Cover the upper end of a small electric motor where it stands out of a toy quadcopter's body, and stop the motor creeping upward.

Datum: the cap's axis, on the shoulder of the drive carrier that it stands on, x toward the rotor. The motor is 7 mm across, its axis is at x 0.6 and its top is 9.4 mm up. Two steps of the carrier rise 0.8 mm inside the cap and span 11.2 mm across the arm. A web 0.8 mm thick rises 0.7 mm on the +x side. The body's upper shell comes down to 0.8 mm above the shoulder. Its hole is 13.6 mm across at shoulder height and closes upward by 10° a side. Two wires of 0.65 mm loop over the motor's top and down its -x side. Rotor blades pass 18 mm up.

At full throttle the motor gives off about 1.8 W. Yearly need: 200,000.

The shell already comes down over the shoulder, so it can do the fastening. I put a flange 14.8 across and 0.8 thick round the foot, which the shell traps, and need no screw.

The cap is a cone, 13.4 at the foot and 9.2 at the top, 12.1 high. It follows the hole and stays well under the blades. Moulded polypropylene with a 0.75 wall is light and takes knocks.

Heat leaves through eight slots in four pairs, widening from 1.05 to 1.45 toward the outside. They run up through the top edge, so blades in the mould form them without slides.

Inside, a rib comes down to 0.05 above the motor's rim on the +x side, which leaves the other side free for the wires. A notch in the foot fits over the carrier's web, so the cap cannot be put on turned the wrong way.

The part in build123d (millimetres):

```python
"""Motor cap. The origin is on its axis, 6.5 under the carrier's shoulder."""

import math
from build123d import *

rib_t = 0.7
draft = 0.6
play = 0.1  # on each side of a loose seat
motor_l = 20
motor_z = -4.1
web_t = 0.8
sleeve_top_z = 6.5
cap_base_d, cap_top_d, cap_top_z, cap_flange_d, cap_flange_t = 13.4, 9.2, 18.6, 14.8, 0.8
cap_slot_turn, cap_slot_z, cap_slot_r, cap_slot_w = 17, 9.9, 3.9, (0.9, 1.6)  # a pair of slots about each diagonal, wider toward the foot
cap_wall = cover_wall = 0.75


def lean(height, angle=draft):
    return abs(height) * math.tan(math.radians(angle))


def pin(d, z0, z1, x=0, y=0, angle=draft):
    """A post or hole that is d across at z1 and grows toward its root at z0."""
    way = Plane((x, y, z0), x_dir=(1, 0, 0), z_dir=(0, 0, z1 - z0))
    return Solid.make_cone(d / 2 + lean(z1 - z0, angle), d / 2, abs(z1 - z0), way) if angle else Solid.make_cylinder(d / 2, abs(z1 - z0), way)


def slab(x0, x1, y0, y1, z0, z1, angle=draft):
    """A rib or pocket that has these sides at z1 and grows toward its root at z0."""
    (x0, x1), (y0, y1), e = sorted((x0, x1)), sorted((y0, y1)), lean(z1 - z0, angle)
    with BuildPart() as rib:
        with BuildSketch(Plane.XY.offset(z0)):
            with Locations(((x0 + x1) / 2, (y0 + y1) / 2)):
                Rectangle(x1 - x0 + 2 * e, y1 - y0 + 2 * e)
        extrude(amount=abs(z1 - z0), dir=(0, 0, z1 - z0), taper=angle)
    return rib.part.solid()


def cap_cone(grow, top_z):
    slope = (cap_base_d - cap_top_d) / 2 / (cap_top_z - sleeve_top_z)
    return Solid.make_cone(cap_base_d / 2 + grow, cap_base_d / 2 + grow - slope * (top_z - sleeve_top_z), top_z - sleeve_top_z, Plane.XY.offset(sleeve_top_z))


def cap_vents():
    with BuildPart() as slot:
        with BuildSketch(Plane.XY.offset(cap_slot_z)):
            (top, foot), r = cap_slot_w, cap_base_d / 2
            Polygon((cap_slot_r, -top / 2), (r, -foot / 2), (r, foot / 2), (cap_slot_r, top / 2), align=None)
        extrude(amount=cap_top_z + 1 - cap_slot_z, taper=-draft)
    return [slot.part.rotate(Axis.Z, 45 + 90 * k + s * cap_slot_turn) for k in range(4) for s in (-1, 1)]


def cap_room():
    """The inside of the cap, with a rib that holds the motor down and a notch that keys it on the carrier's web."""
    rib = slab(2.6, cap_base_d / 2, -rib_t / 2, rib_t / 2, cap_top_z, motor_z + motor_l + play / 2, 0)
    return cap_cone(-cap_wall, cap_top_z - cap_wall) - rib + slab(0, cap_flange_d / 2 + 0.3, -web_t / 2 - play, web_t / 2 + play, sleeve_top_z, sleeve_top_z + cap_flange_t + 0.3, 0)


def cap_outside():
    with BuildPart() as outside:
        add(cap_cone(0, cap_top_z))
        fillet(outside.edges().sort_by(Axis.Z)[-1], 0.6)
        add(pin(cap_flange_d, sleeve_top_z, sleeve_top_z + cap_flange_t, angle=0))  # flange
    return outside.part


with BuildPart() as cap:
    add(cap_outside())
    add(cap_room(), mode=Mode.SUBTRACT)
    add(cap_vents(), mode=Mode.SUBTRACT)

result = cap.part
```
